- Shares out 6 bar air to four ejector cartridges and holds their front ends.
- Datum: centre of the front face, z to the rear, y up.
- Front: a flat cover with a 6 mm air inlet at (−12.5, 0), M3 threads at (0, ±8.4) for screws 30 long that enter it by 8, and 3.5 mm vacuum-sensing holes at (±24, −9.5) that must stay connected to the rear.
- Rear: cartridges at x = ±12.5, ±29, y = 0. Their spigots are 13.9 in diameter and 9 long, with O-rings for a 14 mm bore. A tie bar with an M4 stud, 8 long, sits on the axis.
- Room: 76 × 25.5, R8. The unit slides in and out by hand.
- Temperature 5 to 40 °C. 120 a year.

Four feeds from one inlet need a gallery. I mill it into the front face, 6 wide and 7 deep, and the cover closes it. One O-ring in a 1.2 mm groove runs round it, squeezed by 20% of its 1.5 mm.

Inside the groove's outer edge lie 809 mm², so 6 bar pushes with 485 N. Each M3 screw takes 243 N, or about 48 MPa.

The thickness of 22 mm is the screws' 30 less 8. It divides into 7 for the gallery, 5.5 for the wall with its 5 mm feed holes, and 9.5 for the sockets. The tie bar's M4 thread is blind and stops short of the gallery.

Two 3.5 mm holes pass the sensing lines, outside the O-ring. The outline of 75 × 24.5 leaves 0.5 mm of play all round, since this block doesn't seal on the room's wall. It is 6061-T6.

CAD program (build123d, mm):

```python
"""Front housing."""

from build123d import *

M4 = (4, 0.7, 3.3)
CLEAR_M3 = 3.4
LEAD_IN = 0.5
POINT = 0.3  # height of a 118 degree drill's point, by its diameter
VOID_W, VOID_H, VOID_R = 76, 25.5, 8  # the ejector's room
INLET_X = 12.5
TOP_PORT_X = 24
SENSE_D = 3.5
SENSE_Y = -9.5
CARTRIDGE_XS = (-29, -INLET_X, INLET_X, 29)
SOCKET_D = 14
SOCKET_DEEP = 9.5
RING_GROOVE_W = 2
HOUSING_PLAY = 0.5  # the ejector slides in and out freely: both its housings seal on their end faces
FRONT_T = 22
FRONT_SCREW_Y = 8.4
GALLERY_W, GALLERY_DEEP, GALLERY_RING_R, GALLERY_GROOVE_DEEP, FEED_D = 6, 7, 5, 1.2, 5
TIE_STUD = 8
EDGE = 0.3  # small chamfers
DOWN = (Align.CENTER, Align.CENTER, Align.MAX)


def drilled(d, depth):
    """A blind hole with its drill's point."""
    Cylinder(d / 2, depth, align=DOWN, mode=Mode.SUBTRACT)
    with Locations((0, 0, -depth)):
        Cone(0, d / 2, POINT * d, align=DOWN, mode=Mode.SUBTRACT)


def tapped(size, depth, drill):
    """A blind tapped hole."""
    Cylinder(size[0] / 2, depth, align=DOWN, mode=Mode.SUBTRACT)
    drilled(size[2], drill)


def bored(d, depth, mouth=0):
    """A flat-bottomed or through hole, with a chamfer at its mouth."""
    Cylinder(d / 2, depth, align=DOWN, mode=Mode.SUBTRACT)
    if mouth:
        Cone(d / 2 - 0.1, d / 2 + mouth, mouth + 0.1, align=DOWN, mode=Mode.SUBTRACT)


GALLERY_L = CARTRIDGE_XS[-1] - CARTRIDGE_XS[0]
EJECTOR_W, EJECTOR_H, EJECTOR_R = VOID_W - 2 * HOUSING_PLAY, VOID_H - 2 * HOUSING_PLAY, VOID_R - HOUSING_PLAY

with BuildPart() as housing:
    with BuildSketch():
        RectangleRounded(EJECTOR_W, EJECTOR_H, EJECTOR_R)
        with Locations((0, -FRONT_SCREW_Y), (0, FRONT_SCREW_Y)):
            Circle(CLEAR_M3 / 2, mode=Mode.SUBTRACT)
        with Locations((-TOP_PORT_X, SENSE_Y), (TOP_PORT_X, SENSE_Y)):
            Circle(SENSE_D / 2, mode=Mode.SUBTRACT)
    extrude(amount=FRONT_T)
    chamfer(housing.faces().sort_by(Axis.Z)[-1].outer_wire().edges(), EDGE)
    with BuildSketch():
        SlotCenterToCenter(GALLERY_L, GALLERY_W)
    extrude(amount=GALLERY_DEEP, mode=Mode.SUBTRACT)
    with BuildSketch():
        SlotCenterToCenter(GALLERY_L, 2 * GALLERY_RING_R + RING_GROOVE_W)
        SlotCenterToCenter(GALLERY_L, 2 * GALLERY_RING_R - RING_GROOVE_W, mode=Mode.SUBTRACT)
    extrude(amount=GALLERY_GROOVE_DEEP, mode=Mode.SUBTRACT)
    with Locations(*[(x, 0, FRONT_T) for x in CARTRIDGE_XS]):
        bored(SOCKET_D, SOCKET_DEEP, LEAD_IN)
        bored(FEED_D, FRONT_T - GALLERY_DEEP)
    with Locations((0, 0, FRONT_T)):
        tapped(M4, TIE_STUD + 1.5, TIE_STUD + 3.5)

result = housing.part
```
